In a breaker's linkage, two flat links run side by side between a pair of levers, on a common pin at each end. Nothing yet keeps the links apart.

- Levers: 5 mm thick, with 26 mm between them
- Links: 4 mm thick, with eyes 20 mm across
- Pin: 9.95 mm
- The two links together push with about 2,000 N, and the pin should bend as little as possible.
- The plates vary in thickness as rolled, so the stack needs about 0.7 mm of end float.
- The joint swings through some tens of degrees, greased, for 10,000 operations.
- Six per breaker, 6,000 a year

The spacer's job is to hold each link close to its lever. The link's middle then lies 4.9 mm from the lever's, and 1,000 N a side bends the pin with about 50 MPa. If both links drifted to the centre, the arm would be 13.5 mm and the stress about 140 MPa.

Its length follows from the stack: 26 - 2 × 4 - 0.7 = 17.3 mm. The bore is reamed to 10 mm, so it turns freely on the pin.

An outside diameter of 16 mm gives a 3 mm wall and a broad face against the links, and stays inside their 20 mm eyes. It carries only light side force, so free-cutting steel turned from bar is enough, zinc-plated and passivated.

The model, in build123d:

```python
"""Link spacer."""

from build123d import *

FORK = 26
LINK_T = 4
PIN_D = 10
STOCK_PLAY = 0.7


def shape(*corners):
    """A closed outline through corners (x, y) or (x, y, radius)."""
    points = [tuple(c)[:2] for c in corners]
    area = sum(a[0] * b[1] - b[0] * a[1] for a, b in zip(points, points[1:] + points[:1]))
    with BuildSketch(mode=Mode.PRIVATE) as outline:
        Polygon(*(points if area > 0 else points[::-1]), align=None)
        for x, y, radius in [c for c in map(tuple, corners) if len(c) == 3 and c[2]]:
            fillet(outline.vertices().sort_by_distance((x, y, 0))[0], radius)
    return outline.sketch


def lathe(*corners, mode=Mode.ADD):
    """Revolves the half section (r, z) about z."""
    revolve(Plane.XZ * shape(*corners), Axis.Z, mode=mode)


def stepped(*steps, start=0, bore=0, edge=0.3, lead_in=0):
    """Turns steps of (diameter, length) up z, with a chamfer at both ends, and one of lead_in at both mouths of the bore."""
    corners, z = [], start
    for d, length in steps:
        corners += [(d / 2, z), (d / 2, z + length)]
        z += length
    first, last, r = corners[0][0], corners[-1][0], bore / 2
    inside = [(r + lead_in, z), (r, z - lead_in), (r, start + lead_in), (r + lead_in, start)] if lead_in else [(r, z), (r, start)]
    lathe((first - edge, start), (first, start + edge), *corners[1:-1], (last, z - edge), (last - edge, z), *inside)


LINK_GAP = FORK - 2 * LINK_T - STOCK_PLAY
bore = PIN_D
outside = 16
length = LINK_GAP

with BuildPart() as sleeve:
    stepped((outside, length), bore=bore)

result = sleeve.part
```
